The power switch of a toy drone is soldered under its circuit board, too deep for a finger. This part brings it out through the belly. Zero is the tip of the switch's lever, and distances count outward, toward the belly.

The lever is 2 mm long in its direction of travel and 1.5 mm wide. It stands 4 mm out of the switch's steel frame and moves 2 mm. The belly's inside face is at 2.0 mm and its outside at 2.9 mm. The slot in it is 5.0 mm long and 2.5 mm wide, centred on the travel. To one side, a rib stands 3.0 mm from the lever's centre line.

Moving the switch takes about 2 N. A thumb must find it without looking, and the part mustn't fall out when the drone is shaken or turned over. It is laid in the slot before the board comes down on it. One per drone, 100,000 a year.

Acetal slides on the belly without grease, and the piece is small enough for a simple two-part mould.

It is a cap over the lever with a knob on its outer end. The cap is 4.4 mm long and 3.9 mm wide, so it is 0.7 mm wider than the slot on each side and can't drop through. It stays about 1 mm clear of the rib. The lever's tip, 0.15 mm above the socket's floor, keeps it from lifting out of the slot; the switch's frame is 1 mm away.

The socket takes 3 mm of the lever, with 0.15 mm of play and a chamfered mouth that catches the lever up to 0.5 mm off centre. Before the board is lowered, the slider must be pushed to the end of the slot at which the lever stands. There it is within 0.3 mm of the lever; at the other end it is 2.3 mm off, and the lever misses the socket. Another 0.15 mm separates the cap from the belly, which keeps it from binding.

The knob is 2.4 x 2 mm and stands 1.5 mm proud, with rounded edges for the thumb. At each end of the travel it is about 0.3 mm from the slot's end, so a hard push lands on the belly before it can bend the lever far.

The model, in build123d:

```python
"""Switch slider. A cap on the lever's tip, z = 0, that rides inside the belly. The slot's ends stop its knob, and so take the finger's force."""

import math
from build123d import *

WALL = 0.9
DRAFT = 0.6
BELLY = -13
BOARD_Z = -1.6
SWITCH_H = 4.5
SWITCH_LEVER = 4
LEVER_L = 2
LEVER_W = 1.5
SLIDER_L, SLIDER_W, SLIDER_GRIP, SLIDER_PLAY, KNOB_L, KNOB_W, KNOB_OUT = 4.4, 3.9, 3, 0.15, 2.4, 2, 1.5


def lean(height, angle=DRAFT):
    return abs(height) * math.tan(math.radians(angle))


def block(xs, ys, root, tip, draft=0):
    """A rib, pad or window over xs by ys at its tip, wider toward its root."""
    (x0, x1), (y0, y1), more, way = sorted(xs), sorted(ys), lean(tip - root, draft), 1 if tip > root else -1
    w, h = x1 - x0, y1 - y0
    corner = Plane((x0 - more, y1 + more if way > 0 else y0 - more, root), x_dir=(1, 0, 0), z_dir=(0, -way, 0))
    return Solid.make_wedge(w + 2 * more, abs(tip - root), h + 2 * more, more, more, w + more, h + more, corner)


belly = BOARD_Z - SWITCH_H - SWITCH_LEVER - BELLY
length, width = LEVER_L + SLIDER_PLAY, LEVER_W + SLIDER_PLAY
with BuildPart() as slider:
    add(block((-SLIDER_L / 2, SLIDER_L / 2), (-SLIDER_W / 2, SLIDER_W / 2), -SLIDER_GRIP, belly - WALL - SLIDER_PLAY, DRAFT))
    add(block((-KNOB_L / 2, KNOB_L / 2), (-KNOB_W / 2, KNOB_W / 2), 0, belly + KNOB_OUT, DRAFT))
    fillet(slider.edges().group_by(Axis.Z)[-1], 0.4)
    add(block((-length / 2, length / 2), (-width / 2, width / 2), -SLIDER_GRIP - 1, SLIDER_PLAY, DRAFT), mode=Mode.SUBTRACT)
    chamfer(slider.faces().sort_by(Axis.Z)[0].inner_wires()[0].edges(), 0.4)

result = slider.part
```
